A switching transistor in an insulated TO-220F package stands upright on a circuit board and gives off up to 0.5 W in still air at 50 °C; whatever cools it should stay below 110 °C. Take the transistor's back face as datum, centred on x = 0. Its body is 10 mm wide and 4.5 mm deep, its tab is 2.7 mm thick and ends 19.7 mm above the board, and the tab's hole is 16.5 mm up. An M3 x 8 screw with a 0.4 mm washer enters from the tab side. Two 1.5 mm knurled solder pins rise from the board at x ±5.5 mm, 1.5 mm behind the datum, and must hold the cooler against a 20 N knock at its top. Yearly quantity: 2,000.

A constant section with fins calls for extruded 6063, sawn to 21 mm so that it backs the whole tab. A year's need is only about 42 m of profile. Black anodising helps it radiate.

The solder pins set the web. At 3 mm thick it leaves 0.75 mm on each side of a 1.5 mm hole, drilled 4.5 mm deep. The web also gives the M3 screw 3 mm of full thread.

Two cheeks, 11.8 mm apart, reach forward past the 10 mm body and add surface. Six fins 1.4 mm thick stand 2.5 mm off the back. The gaps between them are only 1.2 mm, so I count just the outer envelope of about 12 cm². At 10 W/m²K, 0.5 W raises it about 42 K, to some 92 °C.

A 20 N knock at 21 mm tips the sink about its rear edge, 4 mm behind the pins. That pulls about 53 N on each pin, which the knurls must hold; a pull test should confirm it.

The model, in FreeCAD:

```python
"""Heat sink."""

import FreeCAD as App
import Part
from FreeCAD import Vector

SINK_W = 14.6
SINK_H = 21
SINK_WEB, SINK_BACK, SINK_CHEEK, FIN, FINS = 3, 5.5, 5.3, 1.4, 6
SINK_PINS = [(-5.5, 1.5), (5.5, 1.5)]
SINK_PIN_D = 1.5
SINK_PIN_IN = 4.5
TAB_HOLE_Z = 16.5


def row(count, pitch):
    return [(k - (count - 1) / 2) * pitch for k in range(count)]


fin_pitch = (SINK_W - FIN) / (FINS - 1)
slot_w = fin_pitch - FIN

sink = Part.makeBox(SINK_W, SINK_BACK + SINK_CHEEK, SINK_H, Vector(-SINK_W / 2, -SINK_CHEEK, 0))
gaps = [Part.makeBox(SINK_W - 2 * FIN, SINK_CHEEK, SINK_H, Vector(-SINK_W / 2 + FIN, -SINK_CHEEK, 0))]
for x in row(FINS - 1, fin_pitch):
    gaps.append(Part.makeBox(slot_w, 2 * (SINK_BACK - SINK_WEB), SINK_H, Vector(x - slot_w / 2, SINK_WEB, 0)))
sink = sink.cut(gaps).removeSplitter().Solids[0]

upright = [e for e in sink.Edges if e.BoundBox.ZLength > SINK_H / 2]
sink = sink.makeFillet(0.4, upright)

holes = [Part.makeCylinder(3 / 2, SINK_BACK, Vector(0, 0, TAB_HOLE_Z), Vector(0, 1, 0))]  # M3
for x, y in SINK_PINS:
    holes.append(Part.makeCylinder(SINK_PIN_D / 2, SINK_PIN_IN, Vector(x, y, 0)))
sink = sink.cut(holes)

result = sink
Part.show(result)
```
